- Houses a pump's two pressure-control spools, 8 mm thick, with 8 to 20 µm of play.
- Datum: the pump's control pad; z from the pump's flange, x from the pad's duct line.
- Pad: M6 threads at x = ±15.5, z = 89 and 123 mm. Ducts at z = 97 (case), 106 (control piston) and 124 (outlet).
- Both spools lie along z and use these three levels, plus a link between them at z = 115, where the pad is blank.
- Solenoid behind the control spool: M20 x 1, O-ring 18 x 2, filled with outlet oil. Its coil is 37.5 mm across.
- Limiter's cap: M14 x 1, 14 mm hexagon, reaching back beside the coil.
- A 9.02 mm bush for a sensing pin is pressed in before the solenoid.
- Keep clear of a boss at x = -22.5, and of a cover 1 mm above the pad from z = 132.
- Up to 270 bar. 1,500 a year.

Two fine bores and four oil levels have to meet in one pressure-tight block. It is sand-cast in GJL-300, which gives the lobed outside cheaply and hones well.

- **Ducts:** four straight holes from the pad side, 4 then 3 mm wide, cross both spool bores. The pad and O-rings seal their mouths, so they need neither cores nor plugs.
- **Bores 27.5 mm apart:** coil and cap corners take 18.75 + 8.1 = 26.85 mm.
- **Solenoid neck, 32 mm:** at the 21.2 mm O-ring recess the wall is 5.4 mm, thick for its radius, so the hoop stress peaks at the recess with 27 x (16² + 10.6²) / (16² - 10.6²) = 69 MPa.
- **Sensing duct:** a 2.5 mm hole slants from the solenoid's room to the outlet duct. A straight drill reaches it through the solenoid's thread.
- **Underside:** milled 2.5 mm higher from z = 131 to clear the cover. The side is milled 1 mm short of the boss.

Cross holes come before the spool bores, and honing to H5 comes last, so the metering edges stay sharp.

CAD program (build123d, mm):

```python
"""Valve body."""

import math
from build123d import *

X, Y, Z = Vector(1, 0, 0), Vector(0, 1, 0), Vector(0, 0, 1)
STOCK, DRAFT = 2.5, 2  # the casting is parted in the plane x = 0
POINT = 140  # drill point
BREAK = 0.4
JOINT_Z = 132
PORT_RECESS = (8, 1.15)  # O-rings 5 x 1.5
PAD_X = (18.5, 63)
VALVE_X = 41
CONTROL_Y, LIMITER_Y, VALVE_FRONT, LIMITER_END, NECK_END = 19, 46.5, 83, 165, 174
FOOT_H, LIMITER_R, NECK_R, NECK_Z, SIDE_X, SIDE_Z, GAUGE_Y, BLANK_Y = 21, 10, 16, 131, 19.5, 146, 42, 13
FOOT_SIDE, FOOT_END, FOOT_STEP = PAD_X[0] + 1 - VALVE_X, JOINT_Z - 1, 2.5  # milled clear of boss and cover
SCREWS = [(x, z) for x in (15.5, -15.5) for z in (89, 123)]
SCREW_HOLE, SCREW_SEAT = 6.6, 10.5
GAUGE, GAUGE_SEAT = (SIDE_X - 1.5, GAUGE_Y, SIDE_Z), 22  # reads case pressure and bleeds the valve
DUCTS = TANK_Z, SERVO_Z, LINK_Z, FEED_Z = 97, 106, 115, 124  # each crosses both spools
DUCT_D, PORT_D, PILOT_DUCT_D, PORT_START, PORT_DEPTH = 4, 3, 2.5, 11, LIMITER_Y + 4.5
SPOOL_D = 8
BUSH_SEAT = (8.8, 39.5, 9, 31.5)
LEAK_AT, LEAK_SEAT = (3, 0, 142), (4, 8)  # drains the limiter's spring room through the control spool
CAP_TAP = (13, 17, 14, 8.5)
END_TAP, GAUGE_TAP, TUBE_TAP = (9, 10.5, 10, 9), (10.5, 16, 12, 13.5), (19, 20, 20, 14)
TUBE_RECESS = (21.2, 3)


def turned(outline, mode=Mode.ADD, at=Location()):
    with BuildSketch(Plane.XZ) as section:
        with BuildLine():
            for a, b in zip(outline, outline[1:] + outline[:1]):
                RadiusArc(a[:2], b[:2], -b[2]) if len(b) == 3 else Line(a[:2], b)
        make_face()
    add(at * revolve(section.sketch, Axis.Z, mode=Mode.PRIVATE), mode=mode)


def drilled(at, along, d, depth, thread=0, thread_depth=0, flat=False):
    tip = 0 if flat else d / 2 / math.tan(math.radians(POINT / 2))
    mouth = [(thread / 2, 0), (thread / 2, thread_depth), (d / 2, thread_depth)] if thread else [(d / 2, 0)]
    turned([(0, 0), *mouth, (d / 2, depth), (0, depth + tip)], Mode.SUBTRACT, Plane(at, z_dir=along).location)


def lead_in(at, along, d, size):
    turned([(0, 0), (d / 2 + size, 0), (d / 2 - size, 2 * size), (0, 2 * size)], Mode.SUBTRACT, Plane(at, z_dir=along).location)


def rounded(corners):
    """A face from corners (x, y) or (x, y, radius)."""
    with BuildSketch() as face:
        Polygon(*[c[:2] for c in corners], align=None)
        for x, y, r in (c for c in corners if len(c) == 3):
            fillet(face.vertices().sort_by_distance((x, y, 0))[0], r)
    return face.sketch


def mirrored(half):
    return half + [(-c[0], *c[1:]) for c in reversed(half) if c[0]]


def drafted_ends(front, back, half_width):
    """The slab between two cast end faces, which rise toward the parting."""
    rise = half_width * math.tan(math.radians(DRAFT))
    return extrude(Plane.XZ * rounded(mirrored([(0, front - rise), (2 * half_width, front + rise), (2 * half_width, back - rise), (0, back + rise)])), 100, both=True, mode=Mode.PRIVATE)


TUBE_FLOOR = NECK_END - TUBE_TAP[1]
SENSING_DUCT = Vector(-3, CONTROL_Y - 7.3, TUBE_FLOOR + 1), Vector(0, CONTROL_Y - 11, FEED_Z)  # outlet pressure to the solenoid's room


def valve_casting():
    front, (x, z0), z1 = VALVE_FRONT - STOCK, SCREWS[0], SCREWS[1][1]
    foot = mirrored([(0, front - 1), (x - 5, front), (x - 4, z0 - 5.8), (x + 6.5, z0 - 5.5, 5.8), (x + 6.5, z0 + 4, 5.8), (x + 1, z0 + 7.5, 4),
                     (x + 1, z1 - 7.5, 4), (x + 6.5, z1 - 4, 5.8), (x + 6.5, z1 + 6.5, 5.8), (0, z1 + 9)])
    with BuildPart() as casting:
        extrude(Plane.XZ.offset(STOCK + 1) * rounded(foot), FOOT_H + 10, dir=Y)
        extrude(rounded(mirrored([(0, -STOCK - 0.6), (25, -STOCK), (25, FOOT_H + 0.4), (0, FOOT_H + 1.2)])), NECK_END, dir=Z, mode=Mode.INTERSECT)
        with BuildPart():  # limiter
            with BuildSketch():
                SlotCenterPoint((0, (CONTROL_Y + LIMITER_Y) / 2), (0, LIMITER_Y), 2 * LIMITER_R)
            extrude(amount=NECK_END)
            add(drafted_ends(front, LIMITER_END + STOCK, LIMITER_R), mode=Mode.INTERSECT)
        turned([(0, NECK_Z - 2), (NECK_R - 3, NECK_Z - 1), (NECK_R, NECK_Z + 2, 3.2), (NECK_R, NECK_END + STOCK), (0, NECK_END + STOCK + 1)], at=Pos(Y=CONTROL_Y))
        with BuildPart() as bosses:
            with BuildSketch(Plane.YZ):
                with Locations((GAUGE_Y, SIDE_Z)):
                    Circle(11.5)
                with Locations((BLANK_Y, SIDE_Z)):
                    Circle(9.5)
            extrude(amount=SIDE_X, both=True, taper=DRAFT)
            rims = bosses.edges().filter_by(GeomType.CIRCLE).group_by(Axis.X)
            fillet(rims[0] + rims[-1], 1.5)
    return casting.part


casting = valve_casting()
with BuildPart() as body:
    add(casting)
    with Locations((FOOT_SIDE, 0, VALVE_FRONT)):
        Box(60, 80, NECK_END - VALVE_FRONT, align=Align.MIN, mode=Mode.INTERSECT)
    with Locations((FOOT_SIDE, 0, FOOT_END)):
        Box(60, FOOT_STEP, 10, align=Align.MIN, mode=Mode.SUBTRACT)
    with Locations((0, CONTROL_Y + NECK_R + 0.5, LIMITER_END)):
        Box(60, 40, 20, align=(Align.CENTER, Align.MIN, Align.MIN), mode=Mode.SUBTRACT)
    for x, z in SCREWS:
        drilled((x, 0, z), Y, SCREW_HOLE, FOOT_H)
        drilled((x, FOOT_H, z), Y, SCREW_SEAT, 5, flat=True)
    for z in DUCTS:
        drilled((0, 0, z), Y, DUCT_D, PORT_START, *PORT_RECESS)
        drilled((0, 0, z), Y, PORT_D, PORT_DEPTH, flat=True)
    # the control spool has its spring in front, the limiter behind
    for mouth, inward in ((Vector(0, CONTROL_Y, VALVE_FRONT), Z), (Vector(0, LIMITER_Y, LIMITER_END), -Z)):
        drilled(mouth, inward, SPOOL_D, NECK_END - VALVE_FRONT)
        drilled(mouth, inward, *CAP_TAP, flat=True)
        lead_in(mouth + inward * CAP_TAP[1], inward, SPOOL_D, BREAK)
    for hole in (TUBE_TAP, TUBE_RECESS, BUSH_SEAT):
        drilled((0, CONTROL_Y, NECK_END), -Z, *hole, flat=True)
    lead_in((0, CONTROL_Y, NECK_END), -Z, TUBE_RECESS[0], BREAK)
    start, end = SENSING_DUCT
    drilled(start, end - start, PILOT_DUCT_D, (end - start).length)
    drilled(LEAK_AT, Y, PILOT_DUCT_D, GAUGE_Y, *LEAK_SEAT, flat=True)
    drilled((0, LIMITER_Y, VALVE_FRONT), Z, *END_TAP, flat=True)
    drilled(GAUGE, X, GAUGE_SEAT, 2)
    drilled(GAUGE, -X, *GAUGE_TAP, flat=True)

result = body.part
```
